- Body of a small piezo motor; 100 a year; at most 20 g; 10 to 35 °C.
- Datum: x from the front face, y from mid-plane, z from the plate beneath.
- A bar 11 wide, 10.6 high slides through at z 7.6, on four 2.9 mm rods, 17.5 long, at z 2.8, y ±6.3 and z 12.4, y ±6.4.
- A steel engine frame bears on x 17.8, feet from y ±9.6 outward, 4.9 high, M1.6 screws at y ±10.9; 30 N either way.
- Its front clamp reaches x 10.7 and y 9, 5 high, with 0.8 mm chamfers on its outer edges; its screw stands out to y 9.2, and a key reaches it at x 13.5 from +y.
- The bar's stop, a 3 mm head at y -3, moves from x 5.7 to 15.7, down to z 0.7.
- At y ±15.5: M3 to the plate, x 9.5; M2 for a cover 25 mm wide inside, x 16.
- Wiring board: M1.6 at x 24, y ±10.4, z 1.5; epoxy hangs beneath it to z 0.1, from x 18.9 back, between y ±8.2, its front corners rounded to 2.5 mm radius.

The 20 g limit rules out steel, which would weigh about 29 g here. Aluminium would pull the frame's feet about 4 µm from 20 to 35 °C, so I mill the base from titanium.

The rods' bores come first, drilled and reamed to 3 mm in the solid, because the channel later cuts into them and a reamer wanders in a broken wall. They leave 0.05 mm round each rod for epoxy. A 1.5 mm hole behind each bore vents it and lets a worn rod be pushed out.

The channel is 11.5 mm wide, so the bar touches only the rods. At the back a notch 5.4 mm high takes the feet. Between them the seat is 0.3 mm deeper, so the frame bears on its feet alone. A groove to y 9.4 clears the clamp, and a 2.2 mm hole lets the key in. The stop's slot is 13.4 mm long, which gives 0.2 mm of overtravel at each end. Two lugs 1.5 mm thick carry the board.

The model, in CadQuery:

```python
"""Base."""

import cadquery as cq

STROKE = 10
STROKE_OUT = 1.4
M1_6 = (1.6, 0.35)
M2 = (2, 0.4)
M1_6_HEAD = (3, 1.6)
LEAD_IN = 0.3
AXIS_Z = 7.6
CAGE_X = -2.7  # output face
STOP_X, STOP_Y = 9.8, -3  # from the output face: a screw under the bar, whose head runs in a slot of the base
STOP_SLOT_W, OVERTRAVEL = 3.4, 0.2
BASE_L, BASE_W, BASE_H = 18.5, 24.9, 14.6
FLANGE_W, BASE_FLANGE_T = 37, 1.6
CHANNEL_W, FLOOR_T = 11.5, 2
MOUNT_X, MOUNT_Y, MOUNT_D = 9.5, 15.5, 3.4  # M3 clearance
HOUSING_SCREW_X = 16  # flanges and lugs give their screws only 1.4 of thread, which still outlasts the screw
GUIDE_BORE = 3
GUIDE_L = 17.5
PUSH_HOLE_D = 1.5
GUIDE_Y, GUIDE_Z = 6.3, 4.8  # from the axis
UPPER_GUIDE_ROOM = 0.1  # the upper rods stand further out: only the lower of the bar's two rails is guided sideways, so the rails need not lie exactly in line
SEAT_X, SEAT_H = 17.8, 5.4  # notch for the engine's feet
SEAT_RELIEF = 0.3  # between the feet, so that the middle of the engine's frame hangs clear of the base
GROOVE_X, GROOVE_Y, GROOVE_R = 10.3, 9.4, 1.3  # room for the front clamp's yoke
CORE_SCREW_Y = 10.9
CORE_TAP_L = 3.1
CORE_DRILL_L = 3.7
KEY_HOLE_D = 2.2  # way for the key to the front clamp's screw
LUG_END_X, LUG_Y, LUG_T, LUG_R, LUG_END_R = 25.8, 8.4, 1.5, 2.5, 1.8  # for the terminal board
ANCHOR_L, CROSSHEAD_L = 2.2, 1.4
LEG_L = 2.1
NOTCH_W, SPRING_T, NOTCHES = 1.2, 0.5, 7  # springs of the engine's frame; no size of the base depends on them
WINDOW_L = NOTCHES * (NOTCH_W + SPRING_T) - SPRING_T
PLATE_L = ANCHOR_L + WINDOW_L + CROSSHEAD_L
CLAMP_L = 5
CLAMP_XS = (-LEG_L - CLAMP_L / 2, PLATE_L + LEG_L + CLAMP_L / 2)
SCREW_SHIFT = 0.3  # the front clamp's screw stands this much nearer the seat than the clamp's middle
BOARD_X, BOARD_SCREW_Y = 24, 10.4
ALONG = (False, True, False)
AHEAD = (False, True, True)
SIDES = (-1, 1)
GUIDE_YS = {-1: GUIDE_Y, 1: GUIDE_Y + UPPER_GUIDE_ROOM}
GUIDE_SPOTS = [(side * GUIDE_YS[level], AXIS_Z + level * GUIDE_Z) for side in SIDES for level in SIDES]
MOUNT_SPOTS = [(MOUNT_X, side * MOUNT_Y) for side in SIDES]
HOUSING_SCREW_SPOTS = [(HOUSING_SCREW_X, side * MOUNT_Y) for side in SIDES]
BOARD_SCREW_SPOTS = [(BOARD_X, side * BOARD_SCREW_Y) for side in SIDES]
CLAMP_SCREW_XS = (CLAMP_XS[0] + SCREW_SHIFT, CLAMP_XS[1] - SCREW_SHIFT)
STOP_SLOT_L = STROKE + 2 * OVERTRAVEL + M1_6_HEAD[0]
STOP_SLOT_X = CAGE_X + STOP_X - STROKE_OUT + STROKE / 2


def base_plate():
    """The base seen from above: flanges, and two lugs behind."""
    lugs = (
        cq.Workplane("XY")
        .pushPoints([(0, side * (BASE_W / 2 + LUG_Y) / 2) for side in SIDES])
        .box(LUG_END_X, BASE_W / 2 - LUG_Y, LUG_T, centered=ALONG)
    )
    roots = cq.selectors.BoxSelector(
        (BASE_L - 1, -BASE_W / 2 - 1, 0), (BASE_L + 1, BASE_W / 2 + 1, LUG_T)
    )
    return (
        cq.Workplane("XY")
        .box(BASE_L, FLANGE_W, LUG_T, centered=ALONG)
        .union(lugs)
        .edges("|Z").edges(roots).fillet(LUG_R)
        .edges("|Z").edges(">X").fillet(LUG_END_R)
    )


def stop_slot():
    return (
        cq.Workplane("XY")
        .center(STOP_SLOT_X, STOP_Y)
        .slot2D(STOP_SLOT_L, STOP_SLOT_W)
        .extrude(FLOOR_T)
    )


def yoke_groove():
    """The groove in the channel's far wall, seen from behind."""
    return (
        cq.Workplane("XY")
        .box(BASE_L, GROOVE_Y, SEAT_H, centered=(False, False, True))
        .edges("|X").fillet(GROOVE_R)
        .translate((GROOVE_X, 0, AXIS_Z))
    )


def seat_relief():
    """The recess between the feet's two seats, seen from behind."""
    return (
        cq.Workplane("XY")
        .box(BASE_L, 2 * GROOVE_Y, SEAT_H, centered=AHEAD)
        .edges("|X").fillet(GROOVE_R)
        .translate((SEAT_X - SEAT_RELIEF, 0, AXIS_Z))
    )


base = (
    base_plate()
    .union(cq.Workplane("XY").box(BASE_L, FLANGE_W, BASE_FLANGE_T, centered=ALONG))
    .union(cq.Workplane("XY").box(BASE_L, BASE_W, BASE_H, centered=ALONG))
    .edges("|X and >Z").chamfer(LEAD_IN)
    .cut(cq.Workplane("XY", origin=(0, 0, FLOOR_T)).box(BASE_L, CHANNEL_W, BASE_H, centered=ALONG))
    .cut(cq.Workplane("XY", origin=(SEAT_X, 0, AXIS_Z)).box(BASE_L, BASE_W, SEAT_H, centered=AHEAD))
)
mouth = cq.selectors.BoxSelector(
    (BASE_L - 0.1, -BASE_W / 2, AXIS_Z - SEAT_H / 2 - 0.1),
    (BASE_L + 0.1, BASE_W / 2, AXIS_Z + SEAT_H / 2 + 0.1),
)
base = base.edges("|Y").edges(mouth).chamfer(LEAD_IN)
base = base.cut(yoke_groove()).cut(seat_relief())

guides = cq.Workplane("YZ").pushPoints(GUIDE_SPOTS)
base = (
    base
    .cut(guides.circle(GUIDE_BORE / 2).extrude(GUIDE_L))
    .cut(guides.circle(PUSH_HOLE_D / 2).extrude(BASE_L))
    .cut(guides.circle(GUIDE_BORE / 2 + LEAD_IN).extrude(LEAD_IN, taper=45))
)

core_screws = cq.Workplane("YZ", origin=(SEAT_X, 0, 0)).pushPoints(
    [(side * CORE_SCREW_Y, AXIS_Z) for side in SIDES]
)
base = (
    base
    .cut(core_screws.circle(M1_6[0] / 2).extrude(-CORE_TAP_L))
    .cut(core_screws.circle((M1_6[0] - M1_6[1]) / 2).extrude(-CORE_DRILL_L))
)

key_hole = (
    cq.Workplane("XZ")
    .center(SEAT_X + CLAMP_SCREW_XS[0], AXIS_Z)
    .circle(KEY_HOLE_D / 2)
    .extrude(-BASE_W)
)
base = base.cut(key_hole)

for spots, d in ((MOUNT_SPOTS, MOUNT_D), (HOUSING_SCREW_SPOTS, M2[0]), (BOARD_SCREW_SPOTS, M1_6[0])):
    base = base.cut(cq.Workplane("XY").pushPoints(spots).circle(d / 2).extrude(FLOOR_T))
base = base.cut(stop_slot())

result = base
```
